One axle joins the crossed arms of a scissor lift table at their middle. Only one is needed per table, 10 a year.

Take the table's centre line as datum; everything is the same on both sides. The axle passes through four dry-running bushes of 35 mm bore, 16 mm long, lined with PTFE. The inner arms' mid-planes lie at ±218.5 mm and the outer arms' at ±270.5 mm. The outermost bush flanges end at ±282 mm. Beyond them the axle is kept in place by a washer at each end, 47 mm across and 4.8 mm thick, with one M10 x 25 screw. The arms need about 0.3 mm of end play in all.

At each side, the inner arm pushes up on the axle and the outer arm down, with 2.8 kN. The arms turn against each other through about 67°, some hundreds of times a day, without grease.

Dry bushes last only on a hard, smooth shaft. Hardened and ground shaft steel is sold by the metre at 34.925 mm, which runs in the 35 mm bore with 0.075 mm of play. So the axle is sawn from bar, and its running surface needs no turning or grinding here. Only its ends are faced and chamfered.

It is 564.3 mm long, 0.15 mm more at each end than the bush flanges. The washers tighten against the axle, not the flanges, and the arms keep their 0.3 mm of play however hard the screws are pulled. A saw doesn't hold 0.15 mm, and the width across the welded arms strays by more than that. So the bar is sawn 2 mm too long, and its ends are faced until it is 0.3 mm longer than the width measured across the outermost flanges.

Each end has an M10 thread 23 mm deep, for the 20 mm of screw left behind the washer. The hardening reaches only the skin, so the core can be drilled and tapped.

The hard edge of a square end would scrape the PTFE lining as the axle is pushed through the bushes, with only 0.075 mm of play. So each end, once faced, gets a 1 mm chamfer, and the chamfer's edges are rounded smooth with emery cloth. It reaches 0.85 mm into the outer bushes, which leaves them 15.15 mm of shaft to run on.

The forces are 52 mm apart: 2.8 kN x 52 = 146 N·m. On a section modulus of 4,180 mm³ that is 35 N/mm². Each inner bush sees 2,800 ÷ (35 x 16) = 5 N/mm², and each outer one 2,800 ÷ (35 x 15.15) = 5.3 N/mm².

The model, in build123d:

```python
"""Centre axle, drawn upright: Z runs along it, and z = 0 is the table's centre line."""

from build123d import *

ON = (Align.CENTER, Align.CENTER, Align.MIN)
SIDES = (-1, 1)
THREAD_PITCH = {4: 0.7, 5: 0.8, 6: 1, 8: 1.25, 10: 1.5, 12: 1.75, 16: 2, 20: 2.5}
TAP_DRILL = {4: 3.3, 5: 4.2, 6: 5, 8: 6.8, 10: 8.5, 12: 10.2, 16: 14}
END_PLAY = 0.3
OUTER_ARM = 280
AXLE_D = 34.925
ARM_BUSH_FLANGE = (47, 2)


def drill(spots, way, d, depth):
    with Locations(*[Plane(spot, z_dir=way).location for spot in spots]):
        Cylinder(d / 2, depth, align=ON, mode=Mode.SUBTRACT)


def tap_blind(spots, way, d, depth):
    drill(spots, way, d, depth)
    drill(spots, way, TAP_DRILL[d], depth + 3 * THREAD_PITCH[d])


half = OUTER_ARM + ARM_BUSH_FLANGE[1] + END_PLAY / 2

with BuildPart() as part:
    Cylinder(AXLE_D / 2, 2 * half)
    chamfer(part.edges().filter_by(GeomType.CIRCLE), 1)  # spares the bushes' lining; its edges are rounded with emery cloth, which isn't drawn
    for side in SIDES:
        tap_blind([(0, 0, side * half)], (0, 0, -side), 10, 23)

result = part.part
```
